Nine identical wound teeth form the stator ring of a servo motor, and each is a pack 25 mm long. This is the plain sheet of those packs; 441 go into a motor, so 8.82 million are needed a year.

Datum: motor axis, tooth along +y. The closed ring measures 48.08 mm outside, shrunk into a 48.0 mm bore, and 24 mm inside. A six-pole rotor turns in it at up to 9,000 rpm. Each tooth is wound alone with 133 turns of 0.37 mm wire over 0.2 mm liners, then slid into the ring along the axis.

End insulators press a 1.54 mm peg in at y = 21.3 and straddle the tooth's tip with claws 6.44 mm apart. A 2.5 mm pin in the housing reaches in to radius 23.35 and may meet any tooth. The ring carries 1.4 N m at about 100 °C.

Six poles at 9,000 rpm mean 450 Hz, so the core is built of coated M400-50A sheets 0.5 mm thick. Nearly nine million a year call for a progressive die that also stacks them.

- **Iron path:** the tooth is 4.2 mm wide. With three teeth to a pole pair, the yoke carries 1/√3 of a tooth's flux and needs 2.4 mm; at the joint it has 2.5 mm.
- **Tip:** 6.4 mm wide, which leaves the claws 0.02 mm a side.
- **Ring joint:** a round tongue of 0.55 mm radius has its centre 0.25 mm beyond the joint. Its neck is therefore narrower than its head, and a closed ring can't fall open. The groove is 0.02 mm larger in radius, so teeth slide in lengthwise.
- **Stacking:** three half-sheared studs, 1 mm across and 0.25 mm high, press into the next sheet.
- **Outside:** a 2.6 mm notch takes the pin, and a 1.5 mm hole grips the peg.

The model, in FreeCAD:

```python
"""Stator lamination."""

from math import cos, radians

import FreeCAD as App
import Part
from FreeCAD import Vector

DOWEL_D = 2.5
TEETH = 9
SHEET = 0.5
STATOR_D, STATOR_BORE, SHRINK_FIT = 48, 24, 0.08  # the housing goes on at 200 C; 0.04 of the fit is left at 100 C, 0.03 at 130 C
TOOTH_W, TIP_W, TIP_Y, YOKE_Y = 4.2, 6.4, 13.1, 20.2
TONGUE, TONGUE_OUT, TONGUE_PLAY = 0.55, 0.25, 0.02  # its middle lies beyond the joint, so the closed ring can't fall open
INTERLOCK_D, INTERLOCK_H, INTERLOCK_FIT = 1, 0.25, 0.01  # half-sheared studs that hold a pack together
TOOTH_INTERLOCKS = [(4.3, 21.9), (-4.3, 21.9), (0, 15.5)]
KEY_D = DOWEL_D
NOTCH_W, NOTCH_Y = KEY_D + 0.1, 23.1
PEG_Y = 21.3
PEG_D = 1.5
Z = Vector(0, 0, 1)


def upright_edges(shape):
    return [e for e in shape.Edges if e.BoundBox.ZLength > SHEET / 2]


def tooth_outline():
    """Tip, body and a ninth of the yoke; a tongue and a groove lock it to its neighbours, and the notch takes the key pin."""
    half, outside = 180 / TEETH, (STATOR_D + SHRINK_FIT) / 2
    yoke = Part.makeCylinder(outside, SHEET, Vector(), Z, 2 * half).rotated(Vector(), Z, 90 - half)
    yoke = yoke.cut(Part.makeBox(STATOR_D, 2 * YOKE_Y, SHEET, Vector(-STATOR_D / 2, -YOKE_Y, 0)))
    body = Part.makeBox(TOOTH_W, YOKE_Y, SHEET, Vector(-TOOTH_W / 2, 0, 0))
    tip = Part.makeBox(TIP_W, TIP_Y, SHEET, Vector(-TIP_W / 2, 0, 0))
    tooth = yoke.multiFuse([body, tip])
    tooth = tooth.cut(Part.makeCylinder(STATOR_BORE / 2, SHEET)).removeSplitter()
    tooth = tooth.makeFillet(0.25, [e for e in upright_edges(tooth) if abs(e.CenterOfMass.x) < TIP_W / 2 + 0.01])

    # the half turn keeps the cylinders' seams off the walls of tongue and groove
    joint = (outside + YOKE_Y / cos(radians(half))) / 2
    seat = Vector(-TONGUE_OUT, -joint, 0)
    tongue = Part.makeCylinder(TONGUE, SHEET, seat).rotated(Vector(), Z, 180 - half)
    groove = Part.makeCylinder(TONGUE + TONGUE_PLAY, SHEET, seat).rotated(Vector(), Z, 180 + half)

    notch = Part.makeBox(NOTCH_W, 2, SHEET, Vector(-NOTCH_W / 2, NOTCH_Y, 0))
    notch = notch.makeFillet(0.25, upright_edges(notch))
    return tooth.fuse(tongue).cut(groove).cut(notch).removeSplitter()


def lamination(outline, interlocks, end):
    """The die presses the studs of each sheet into the pits of the one before; the end sheet of a pack has holes in their place."""
    sheet = outline
    for x, y in interlocks:
        sheet = sheet.cut(Part.makeCylinder(INTERLOCK_D / 2, SHEET if end else INTERLOCK_H, Vector(x, y, 0)))
        if not end:
            sheet = sheet.fuse(Part.makeCylinder((INTERLOCK_D + INTERLOCK_FIT) / 2, INTERLOCK_H, Vector(x, y, SHEET)))
    return sheet.removeSplitter()


end = False

outline = tooth_outline().cut(Part.makeCylinder(PEG_D / 2, SHEET, Vector(0, PEG_Y, 0)))

result = lamination(outline, TOOTH_INTERLOCKS, end)
Part.show(result)
```
